End fitting for the rod of a push-pull actuator, exposed to mud and wash-down.

From the rod's end face, outward:
- The rod is of stainless 304 and cannot turn. It is 22 across, with an M20x1 thread 14.5 deep inside.
- A copper sealing ring, 23.9 across, is 1.5 thick once tightened.
- The machine's pin, 12 mm, crosses at 20.2 mm. Its lug is 8 thick and reaches 14 mm back from the pin's centre. The pin lies parallel to the one at the actuator's rear.

With the rod fully in, a screw inside it, which turns but does not travel, comes within 4 mm of the end face. That screw carries a nut 15 mm across its corners.

The fitting takes 2000 N both ways and 5 kN in a jam. It must come off for service. Plan for 20,000 a year.

The part is round but for a slot and a cross hole, so it is turned from bar, drilled and slotted. Stainless 303 cuts freely and, passivated, stands the weather. The rod is stainless too, and such threads seize when dry, so the stub goes in with anti-seize paste or it may not come off for service.

The head is 24.5 mm across, enough to cover the sealing ring. The slot is 8.2 wide and runs 16 mm behind the pin, 2 mm past the lug. The hole is 12.2. Beside it 88 mm² is left, which makes 23 MPa in a pull and 57 in a jam. The tip ends 11.5 mm beyond the pin.

The M20x1 stub is 13 mm long and reaches 11.5 mm into the rod, where the inner screw also needs room. A recess 16 across and 8.5 deep lets that screw's nut in and leaves 1 mm beyond its tip. The ring of metal round the recess still has about 76 mm², or 26 MPa. Between recess and slot 7.2 mm stays solid, so water cannot pass.

CAD program (CadQuery, mm):

```python
"""Front fork.

Z runs outward from the fork's shoulder, which lies CRUSH_T beyond the rod's end face.
Names that end in _Z are stations from the rear face of the actuator's housing, with the rod in.
"""

import cadquery as cq

STROKE = 250
PIN_CENTRES = STROKE + 133.2
PIN_HOLE, FORK_SLOT = 12.2, 8.2  # for ISO 2341 clevis pins of 12
REAR_PIN_Z = -18
FORK_D = 24.5
FORK_TIP = 11.5
FORK_SLOT_L = 27.5
ROD_THREAD = 20
ROD_END_Z = 345
FORK_STUB = 13
CRUSH_T = 1.5  # the fork is tightened on a sealing ring, which yields until the pin hole lies parallel to the actuator's rear pin
RECESS_D = 16
RECESS_L = 8.5
FRONT_PIN_Z, FORK_Z = REAR_PIN_Z + PIN_CENTRES, ROD_END_Z + CRUSH_T
FORK_L = FRONT_PIN_Z + FORK_TIP - FORK_Z


def turned(profile):
    """A closed profile of (diameter, z), revolved about Z."""
    points = [(d / 2, z) for d, z in profile]
    return cq.Workplane("XZ").polyline(points).close().revolve(360, (0, 0, 0), (0, 1, 0))


fork = turned([(0, -FORK_STUB), (ROD_THREAD - 1.4, -FORK_STUB), (ROD_THREAD, 0.7 - FORK_STUB), (ROD_THREAD, 0),
               (FORK_D, 0), (FORK_D, FORK_L - 0.5), (FORK_D - 1, FORK_L), (0, FORK_L)])

recess = cq.Workplane("XY", origin=(0, 0, -FORK_STUB)).circle(RECESS_D / 2).extrude(RECESS_L)
slot = (
    cq.Workplane("XY", origin=(0, 0, FORK_L - FORK_SLOT_L))
    .box(FORK_SLOT, 2 * FORK_D, FORK_SLOT_L, centered=(True, True, False))
)
pin_hole = (
    cq.Workplane("YZ", origin=(0, 0, FORK_L - FORK_TIP))
    .circle(PIN_HOLE / 2)
    .extrude(FORK_D, both=True)
)

result = fork.cut(recess).cut(slot).cut(pin_hole)
```
